- Upright cross wall in a floor cleaning robot, between the electronics in the nose and two water tanks.
- Datum: deck top on the centreline; y = 0 is the wall's front face, +y rearward. Millimetres.
- Deck: M5 threads at x 0, ±55, y −12.
- Tank shelf, behind: screws at x ±125, ±195, z 93. It brings 125 N down.
- Nose shelf, in front: x ±70, ±140, z 132.
- Two handle trusses, behind: M5 at x ±37, z 148 and 204. They bring 320 N down.
- This wall's share of a push on the handle: 100 N forward, at the shelf.
- Side panels: faces at x ±231, screws at y 54, z 142 and 272.
- Front shell: posts stand at x ±143, ±202, y 24, z 382. Screws through its flanks at y 22: at z 91 the inner faces are at x ±241.6, at z 312 at x ±236.9.
- Lid hinges: x ±163, ±181, z 356.
- Computer, in front: x −133 and 9, z 272.
- Control board, 8 in front: M3 at x 37 and 187, z 225 and 315.
- Power board, 8 in front: M3 at x −135 and −15, z 150 and 204.
- Lidar arm, in front: x −207 and −167, z 217.
- Drain spout's clip, behind: x 205, z 302.
- Handle cable: passes through at x 4, z 176.
- Screws given no size are M4; the side panels' are 3.5 mm thread-forming screws.
- Below z 47 only x ±160 is free.
- Damp air; 1,000 a year.

Everything bolts to this wall from a different direction, so it is one laser-cut sheet with flanges bent wherever a neighbour needs a face. Galvanised steel, 2 mm, needs no paint in damp air.

A foot 144 mm wide turns forward onto the deck. Wings at both sides turn back to the side panels, and four narrow tabs at the top carry the shell's posts. Four more at the sides take the shell's screws. Below the shelf the sheet narrows to that foot, inside the free ±160 mm.

The forward push decides the foot: 100 N · 93 / 2 = 4.7 N m, over 144 · 2² / 6 = 96 mm³, is 48 MPa. The downward loads add only 445 / 288 = 1.5 MPa.

Two millimetres is too thin for M4 and M5 threads, so the holes that must hold a screw take clinch nuts or pressed-in standoffs. The other screw holes are plain clearance holes. Rounded corners and a grommet hole let cables pass.

CAD program (FreeCAD, mm):

```python
"""Bulkhead. The origin is on the floor under the drive axle; the brief's datum lies at y = -96, z = 168."""

import FreeCAD as App
import Part
from FreeCAD import Vector
import math

FORE = (0, -1, 0)
AFT = (0, 1, 0)
UP = (0, 0, 1)
SIDES = (-1, 1)
CLEAR = {3: 3.4, 4: 4.5, 5: 5.5, 6: 6.6, 8: 9}  # clearance holes; a hole at a screw's own size is tapped
NUT_HOLE = {3: 4.2, 4: 5.4, 5: 6.4, 6: 8.7}  # for self-clinching nuts, where a sheet is thinner than its screw
WALL = 3
DRAFT = 1.2
SKIN_Z = 200
HALF_W = 246
DOME_AT = (-187, -159)
WAIST_Z = 171
PLATE, THIN = 3, 2
DECK_Z = WAIST_Z - WALL
BULKHEAD_Y = -96
WING_X = 231
SHELF_Z = 274
TAB_Z = 550
NOSE_SHELF_Z = 282
HINGE_X = 172
HINGE_AT = (-72, 560)
CONTROL_HOLES = (150, 90)
POWER_HOLES = (120, 54)
STANDOFF = 10


def tan(angle):
    return math.tan(math.radians(angle))


def lean(z):
    """How far the drafted skin has drawn in at height z."""
    return (z - SKIN_Z) * tan(DRAFT)


def at(x, y, z, way=UP):
    """A place and the way it points."""
    return Vector(x, y, z), Vector(*way)


def pcb_screws(x, z, size):
    w, h = size
    y = BULKHEAD_Y + THIN - STANDOFF
    return [at(x + sx * w / 2, y, z + sy * h / 2, FORE) for sx in SIDES for sy in SIDES]


CONTROL_PCB = pcb_screws(112, 438, CONTROL_HOLES)
POWER_PCB = pcb_screws(-75, 345, POWER_HOLES)
CASES = {
    "Computer": (130, 100, 42, Vector(-62, BULKHEAD_Y, 440)),
}
SPOUT_CLIP = at(205, BULKHEAD_Y + THIN, 470, AFT)


def case_screws(name):
    width, place = CASES[name][0], CASES[name][3]
    return [at(place.x + s * (width / 2 + 6), place.y - THIN, place.z, FORE) for s in SIDES]


BULKHEAD_FEET = [at(x, BULKHEAD_Y - 12, DECK_Z + THIN) for x in (-55, 0, 55)]
SHELF_FRONT = [at(x, BULKHEAD_Y, SHELF_Z - 13, FORE) for x in (-195, -125, 125, 195)]
NOSE_SHELF_SCREWS = [at(s * x, BULKHEAD_Y + THIN, NOSE_SHELF_Z + 18, AFT) for s in SIDES for x in (70, 140)]
LIDAR_ARM_SCREWS = [at(DOME_AT[0] + s * 20, BULKHEAD_Y - PLATE, 385, FORE) for s in SIDES]
SHELL_POSTS = [s * x for s in SIDES for x in (143, 202)]
SIDE_SCREWS = [at(s * (WING_X - THIN), -42, z, (-s, 0, 0)) for s in SIDES for z in (310, 440)]
CAP_SCREW_Z, UPPER_SCREW_Z, SHELL_TAB = 259, 480, 18


def flank_screws(y, *heights):
    return [at(s * (HALF_W - lean(z - 3)), y, z, (s, 0, 0)) for s in SIDES for z in heights]


def tab_x(z):
    """The outer face of the frame's tab for a screw through the flank at height z."""
    return HALF_W - WALL - lean(z + SHELL_TAB / 2)


FRONT_SHELL_SCREWS = flank_screws(-74, CAP_SCREW_Z, UPPER_SCREW_Z)
HINGE_SCREWS = [at(side * HINGE_X + s * 9, BULKHEAD_Y, HINGE_AT[1] - 36, FORE) for side in SIDES for s in SIDES]
SPINE_FRONT = [at(s * 37, BULKHEAD_Y + 2 * THIN, z, AFT) for s in SIDES for z in (316, 372)]
GROMMET_HOLE = 28
GROMMET = at(4, BULKHEAD_Y, 344, FORE)


def outline(points):
    """A face through points (x, y) or (x, y, corner radius)."""
    corners, spots = [], [Vector(p[0], p[1], 0) for p in points]
    for k, point in enumerate(points):
        here, r = spots[k], point[2] if len(point) > 2 else 0
        if not r:
            corners.append((here, None, here))
            continue
        back = (spots[k - 1] - here).normalize()
        ahead = (spots[(k + 1) % len(spots)] - here).normalize()
        half = back.getAngle(ahead) / 2
        run = r / math.tan(half)
        crown = here + (back + ahead).normalize() * (r / math.sin(half) - r)
        corners.append((here + back * run, crown, here + ahead * run))
    edges = []
    for (start, crown, end), following in zip(corners, corners[1:] + corners[:1]):
        if crown is not None:
            edges.append(Part.Arc(start, crown, end).toShape())
        if (following[0] - end).Length > 1e-6:
            edges.append(Part.LineSegment(end, following[0]).toShape())
    return Part.Face(Part.Wire(edges))


def span(size, middle=0):
    return middle - size / 2, middle + size / 2


def both(points):
    """The right half of an outline, from the bottom up, with its mirror image."""
    return points + [(-p[0], *p[1:]) for p in reversed(points)]


# sketches in (y, z) that grow along +X, and in (x, z) along -Y
ACROSS = App.Placement(Vector(0, 0, 0), App.Rotation(Vector(1, 1, 1), 120))
FACING = App.Placement(Vector(0, 0, 0), App.Rotation(Vector(1, 0, 0), 90))


def pad(points, z, place=App.Placement()):
    """The outline, drawn from z[0] to z[1]."""
    face = outline(points)
    face.translate(Vector(0, 0, z[0]))
    return face.extrude(Vector(0, 0, z[1] - z[0])).transformed(place.toMatrix())


def holes(places, d, depth):
    """Round holes against the way each place points."""
    return [Part.makeCylinder(d / 2, depth, spot, way * -1) for spot, way in places]


def folded(line, t, z, place=App.Placement()):
    """Sheet that lies to the left of the line, bent square to the left at each corner with an inside radius of t."""
    spots = [Vector(p[0], p[1], 0) for p in line]
    lefts = [Vector(0, 0, 1).cross((b - a).normalize()) for a, b in zip(spots, spots[1:])]
    first, last = spots[0] + lefts[0] * t, spots[-1] + lefts[-1] * t
    near, far = [line[0]], [(first.x, first.y)]
    for spot, a, b in zip(spots[1:], lefts, lefts[1:]):
        inner = spot + (a + b) * t
        near.append((spot.x, spot.y, 2 * t))
        far.append((inner.x, inner.y, t))
    return pad(near + [line[-1], (last.x, last.y)] + far[::-1], z, place)


def wings(y_face, y_tip, z, x=WING_X):
    """Side flanges of a cross wall, which the shells are screwed to."""
    return folded([(-x, y_tip), (-x, y_face), (x, y_face), (x, y_tip)], THIN, z)


def make_bulkhead():
    y, flat, foot, neck = BULKHEAD_Y, WING_X - 2 * THIN, 72, TAB_Z - 3 * THIN
    edge = [(foot, DECK_Z + 6), (foot, 190, 4), (100, 222, 10), (flat, 222, 6), (flat, 520, 10), (213, neck), (132, neck), (124, 505, 8)]
    wall = pad(both(edge), (-y - THIN, -y), FACING)
    flanges = [
        folded([(y - 22, DECK_Z), (y + THIN, DECK_Z), (y + THIN, 180)], THIN, span(2 * foot), ACROSS),
        wings(y, -32, (295, 455)),
    ]
    for z in (CAP_SCREW_Z, UPPER_SCREW_Z):
        flanges.append(wings(y, -64, span(SHELL_TAB, z), tab_x(z)))
    for x in SHELL_POSTS:
        flanges.append(folded([(-64, TAB_Z), (y, TAB_Z), (y, 530)], THIN, span(18, x), ACROSS))
    for flange in flanges:
        wall = wall.fuse(flange).removeSplitter()

    cuts = holes(BULKHEAD_FEET, CLEAR[5], THIN)
    cuts += holes([GROMMET], GROMMET_HOLE, THIN)
    cuts += holes(SHELF_FRONT + NOSE_SHELF_SCREWS + HINGE_SCREWS, CLEAR[4], THIN)
    cuts += holes(SIDE_SCREWS, 4.1, THIN)
    cuts += holes(LIDAR_ARM_SCREWS + FRONT_SHELL_SCREWS + case_screws("Computer") + [SPOUT_CLIP], NUT_HOLE[4], 6)
    cuts += holes(SPINE_FRONT, NUT_HOLE[5], 5)
    cuts += holes(CONTROL_PCB + POWER_PCB, NUT_HOLE[3], STANDOFF)
    return wall.cut(cuts).removeSplitter()


result = make_bulkhead()
Part.show(result)
```
